- Right wall of a wide, shallow drawer in a bureau. It also slides on the case.
- Datum: the case's side wall x = 0 (inward +), case front y = 0, middle of the drawer opening z = 0.
- Opening: z = -70 to 70. Glide tape 0.5 mm thick lies on the runner below and on the foot of the side wall. The case back is at y = 468.
- Drawer front: inner face at y = 15, solid wood, 15 mm thick behind its lip. The joint must not show from the front.
- Drawer back: 14 mm thick, from y = 430.
- Bottom: 6 mm thick, underside at z = -57.
- The drawer opens 290 mm by a pull of up to 50 N at its front, and weighs 16 kg loaded. Fully open, this wall takes about 120 N upwards at the case front and 40 N downwards at its tail.
- Humidity varies with the seasons. 120 a year.

The wall is pine, 14 mm thick: light, and easy to rout. It is oiled, not varnished, because it slides.

It stands 1 mm off the case wall, which leaves 0.5 mm beside the tape. It is 137.5 mm high, resting on the tape and stopping 2 mm under the opening's top, so it can swell in summer without jamming.

Every pull goes through the front joint, so three dovetails run 10 mm into the front. They are 28 mm wide at the tip and taper by 8 degrees, so the front can't be pulled off them. They stop 5 mm short of the front's lip and don't show from the front. Their inner corners are round, to match sockets cut with a router.

The back sits in a housing 7 mm deep, half the thickness. The bottom's groove is 5 mm deep, with 12 mm of wood below it. The wall runs on behind the back to y = 465, so 175 mm is still guided when the drawer is fully open.

The model, in CadQuery:

```python
"""Right drawer side.

Here x runs outwards, towards the case wall, from the drawer side's inner face,
which stands 15 mm from that wall. y and z are measured as in the brief.
"""

import cadquery as cq

FIT = 0.2
SWELL = 2
WIDE_CORNER = 6
OPENING = 140
BOARD_T = 6
FRONT_T = 22
FRONT_PROUD = 7
FRONT_BACK = FRONT_T - FRONT_PROUD
BOX_Z = OPENING / 2 - SWELL
TAPE_T = 0.5
BOX_T = 14
BOX_L = 465
BOX_BACK_Y = 430
BOTTOM_Z, BOTTOM_GROOVE = -57, 5
TAIL_PITCH, TAIL_W, TAIL_L, TAIL_T, TAIL_ANGLE = 46, 28, 10, 12, 8  # lapped dovetails
TAILS = (-TAIL_PITCH, 0, TAIL_PITCH)


def about(size, middle=0):
    return middle - size / 2, middle + size / 2


def board(x, y, z):
    """A block between the limits x, y and z."""
    return (
        cq.Workplane("XY")
        .box(x[1] - x[0], y[1] - y[0], z[1] - z[0], centered=False)
        .translate((x[0], y[0], z[0]))
    )


BOTTOM_SLOT = about(BOARD_T + FIT, BOTTOM_Z + BOARD_T / 2)

tail_profiles = (
    cq.Sketch()
    .push([(z, BOX_T) for z in TAILS])
    .rect(TAIL_W, 2 * TAIL_T)
    .reset()
    .vertices()
    .fillet(WIDE_CORNER)
)
dovetails = (
    cq.Workplane("ZX", origin=(0, FRONT_BACK - TAIL_L, 0))
    .placeSketch(tail_profiles)
    .extrude(TAIL_L, taper=TAIL_ANGLE)
)

side = (
    board((0, BOX_T), (FRONT_BACK, BOX_L), (TAPE_T - OPENING / 2, BOX_Z))
    .union(dovetails)
    .cut(board((BOX_T, 2 * BOX_T), (0, BOX_L), about(OPENING)))
    .cut(board((0, BOX_T / 2), about(BOX_T + FIT, BOX_BACK_Y + BOX_T / 2), about(OPENING)))
    .cut(board((0, BOTTOM_GROOVE), (0, BOX_L), BOTTOM_SLOT))
)

result = side
```
